The base is the bed of a covered ballscrew stage. Datum: machine bed z 0, centreline y 0, mid-length x 0; mm.

- Two rails, 20 wide, at y ±82.5, undersides z 40; M5 every 60 from x −240 to 240. One needs a straight reference edge.
- Bearing block on z 18: M6 at x −193.4 and −171.4, y ±30; 6 mm dowels at x −182.4, y ±30.
- End caps at x ±268: M8 at y ±108, z 34; M5 at y ±18, z 8.5; 6 mm dowels at y ±92, z 33.
- An end crash pulls each M8 with 21 kN; they enter 21 to 26.
- Side covers: feet y 114 to 116.5, down to z 9.5, lifting out; ribs at y 116.5, z 38 to 41, need backing.
- Machine: size 8 type I slot nuts at y ±86; M6 screws at y ±54, every 120 from x −240; toe clamps bearing at z 4.5.
- Nut bracket passes above z 24.
- At most 8 kg; 300 a year.

The rail beds, slots and cover grooves all run the full length, so one extruded section in 6063-T6 makes them together. It comes to about 4,500 mm², or 6.5 kg; cast iron would weigh 17 kg.

The sole and the raised pads carry 1 mm of stock. The sole is milled first, then both rail beds from it. One rail lies against a 3 mm high shoulder; the other bed leaves 0.5 mm beside its rail, so that rail can be set parallel.

Outside each rail the section thickens to a flank 17 mm high. It holds the M8 threads, tapped 28 deep: 21,000 / (π × 8 × 21) = 40 MPa in shear. Its outer face at y 116 stops a side cover that is pushed in.

Two ribs on the 8 mm floor are milled to z 18 for the bearing block. Running to both ends, they also hold the caps' M5 screws. All dowel holes are reamed to 5.98 for a press fit.

CAD program (CadQuery, mm):

```python
"""Base."""

import math

import cadquery as cq

LENGTH, SIDE = 536, 124.5  # between the caps; half the width
END = LENGTH / 2
STOCK = 1  # left on the extruded sole and pads for milling
LEDGE_Y, LEDGE_Z, BRIM_Z = 119.5, (4.5, 8.5), 11.5  # groove for toe clamps
FLOOR_Z, SEAT_Z, RIB_Y = 8, 18, (10, 40)  # floor, and two ribs under the bearing block
SLOT_Y = 86
MOUNT_Y = 54
TONGUE_Y, TONGUE_Z, TONGUE_PLAY = (114, 116.5), 9.5, 0.3  # the side cover's foot, which lifts out of the base
RAIL_Y, RAIL_Z, BED_Y, SHOULDER_Z = 82.5, 40, 71, 43
RAIL_W = 20
RAIL_PITCH = 60
SHOULDERS_Y = (RAIL_Y + RAIL_W / 2, -RAIL_Y - RAIL_W / 2 - 0.5)  # the rear rail lies against its shoulder
FLANK_Y = 116
DOWEL_IN = 12
DOWEL_PRESS = 5.98
POCKET_T = 8
JOURNAL_L = 36
STUB_L = 15
SHAFT_L = 23
MOTOR_X = -END - POCKET_T
HUB_L = 17
HUB_GAP = 16
HUB_X = MOTOR_X + SHAFT_L
STUB_X = HUB_X + HUB_GAP + HUB_L - STUB_L + 1
SHOULDER_X = STUB_X + STUB_L + JOURNAL_L
BEARING_W = 10
PAIR_X = SHOULDER_X - 2 * BEARING_W
NIP = 0.6  # the outer rings stand proud by more than their width strays, so that the retainer clamps them
HOUSING_X = PAIR_X + NIP
HOUSING_L = 40
X = cq.Vector(1, 0, 0)
Z = cq.Vector(0, 0, 1)
BOTH = (-1, 1)


class Holes:
    def __init__(self, at, along, d, depth, pitch=0):  # with a pitch: tapped to that depth
        self.at, self.along, self.d, self.depth, self.pitch = at, along, d, depth, pitch


def core(holes):
    """The drilling under a thread."""
    return Holes(holes.at, holes.along, round(holes.d - holes.pitch, 1), holes.depth + 3 * holes.pitch)


def pilot(holes):
    """The drilling under a reamed hole."""
    return Holes(holes.at, holes.along, round(holes.d - 0.2, 1), holes.depth + 1)


RAIL_XS = [k * RAIL_PITCH for k in range(-4, 5)]
CAP_BOLTS, CAP_SCREWS = [(s * 108, 34) for s in BOTH], [(s * 18, 8.5) for s in BOTH]  # the lower pair
HOUSING_GRID = [(x, s * 30) for x in (9, 31) for s in BOTH]
HOUSING_DOWELS, CAP_DOWELS = [(HOUSING_L / 2, s * 30) for s in BOTH], [(s * 92, 33) for s in BOTH]
RAIL_TAPS = Holes([(x, s * RAIL_Y, RAIL_Z) for s in BOTH for x in RAIL_XS[::s]], Z * -1, 5, 13, 0.8)
SEAT_TAPS = Holes([(HOUSING_X + x, y, SEAT_Z) for x, y in HOUSING_GRID], Z * -1, 6, 12, 1)
SEAT_DOWELS = Holes([(HOUSING_X + x, y, SEAT_Z) for x, y in HOUSING_DOWELS], Z * -1, DOWEL_PRESS, DOWEL_IN)
END_DOWELS = [Holes([(s * END, *p) for p in CAP_DOWELS], X * -s, DOWEL_PRESS, DOWEL_IN) for s in BOTH]
MOUNT_HOLES = Holes([(x, s * MOUNT_Y, FLOOR_Z) for s in BOTH for x in RAIL_XS[::2 * s]], Z * -1, 6.6, FLOOR_Z)
BOLT_TAPS = [Holes([(s * END, *p) for p in CAP_BOLTS], X * -s, 8, 28, 1.25) for s in BOTH]
FOOT_TAPS = [Holes([(s * END, *p) for p in CAP_SCREWS], X * -s, 5, 15, 0.8) for s in BOTH]


def drill(body, *groups):
    for holes in groups:
        bore = cq.Solid.makeCylinder(holes.d / 2, holes.depth, cq.Vector(0, 0, 0), holes.along)
        body = body.cut(cq.Workplane("XY").pushPoints(holes.at).eachpoint(lambda loc: bore.moved(loc)))
        if holes.pitch:
            body = drill(body, core(holes))
    return body


def ream(body, *groups):
    return drill(body, *groups, *map(pilot, groups))


def mirrored(half):
    return half + [(-u, *rest) for u, *rest in reversed(half)]


def outline(plane, corners):
    """A closed wire through corners (u, v, radius)."""
    arcs = []
    for i, (u, v, radius) in enumerate(corners):
        corner = cq.Vector(u, v)
        back = (cq.Vector(*corners[i - 1][:2]) - corner).normalized()
        ahead = (cq.Vector(*corners[(i + 1) % len(corners)][:2]) - corner).normalized()
        half = back.getAngle(ahead) / 2
        reach = radius / math.tan(half)
        middle = corner + (back + ahead).normalized() * (radius / math.sin(half) - radius)
        arcs.append([(p.x, p.y) for p in (corner + back * reach, middle, corner + ahead * reach)])
    wire = plane.moveTo(*arcs[-1][2])
    for start, middle, end in arcs:
        wire = wire.lineTo(*start).threePointArc(middle, end)
    return wire.close()


def base_section(plane):
    slot = mirrored([(-4.1, -STOCK, 0.5), (-4.1, 4.5, 0.5), (-10, 4.5, 0.5), (-10, 6.5, 0.5), (-4.25, 12.25, 1)])  # slot I8
    shoulder, inner, outer, floor = SHOULDERS_Y[0] - STOCK, TONGUE_Y[0] - TONGUE_PLAY, TONGUE_Y[1] + TONGUE_PLAY, TONGUE_Z - 0.5
    return outline(plane, mirrored([
        *[(SLOT_Y + y, z, r) for y, z, r in slot],
        (SIDE, -STOCK, 0.5), (SIDE, LEDGE_Z[0], 0.5), (LEDGE_Y, LEDGE_Z[0], 0.5), (LEDGE_Y, LEDGE_Z[1], 0.5), (SIDE, LEDGE_Z[1], 0.5),
        (SIDE, BRIM_Z, 0.5), (outer, BRIM_Z, 0.5), (outer, floor, 0.5), (inner, floor, 0.5), (inner, BRIM_Z, 0.5),  # groove
        (102, BRIM_Z, 2), (96, 17.5, 2), (89, 17.5, 3), (89, 26, 3), (FLANK_Y, 26, 3), (FLANK_Y, SHOULDER_Z, 2),
        (shoulder, SHOULDER_Z, 0.5), (shoulder, RAIL_Z + STOCK, 0.5), (BED_Y, RAIL_Z + STOCK, 0.5),  # rail bed
        (BED_Y, 26, 2), (77, 26, 3), (77, 17.5, 3), (67.5, FLOOR_Z, 3),
        (RIB_Y[1], FLOOR_Z, 2), (RIB_Y[1], SEAT_Z + STOCK, 0.5), (RIB_Y[0], SEAT_Z + STOCK, 0.5), (RIB_Y[0], FLOOR_Z, 2)]))


base = base_section(cq.Workplane("YZ", origin=(-END, 0, 0))).extrude(LENGTH)
base = base.cut(cq.Workplane("XY").rect(LENGTH + 2, 2 * SIDE + 2).extrude(-2 * STOCK))  # the milled sole
base = base.cut(
    cq.Workplane("XY", origin=(0, sum(SHOULDERS_Y) / 2, RAIL_Z))
    .rect(LENGTH, SHOULDERS_Y[0] - SHOULDERS_Y[1])
    .extrude(5)  # rail bed 20
)
base = base.cut(cq.Workplane("XY", origin=(0, 0, SEAT_Z)).rect(LENGTH, 2 * RIB_Y[1] + 2).extrude(2 * STOCK))
base = drill(base, RAIL_TAPS, SEAT_TAPS, MOUNT_HOLES, *BOLT_TAPS, *FOOT_TAPS)
base = ream(base, SEAT_DOWELS, *END_DOWELS)

result = base
```
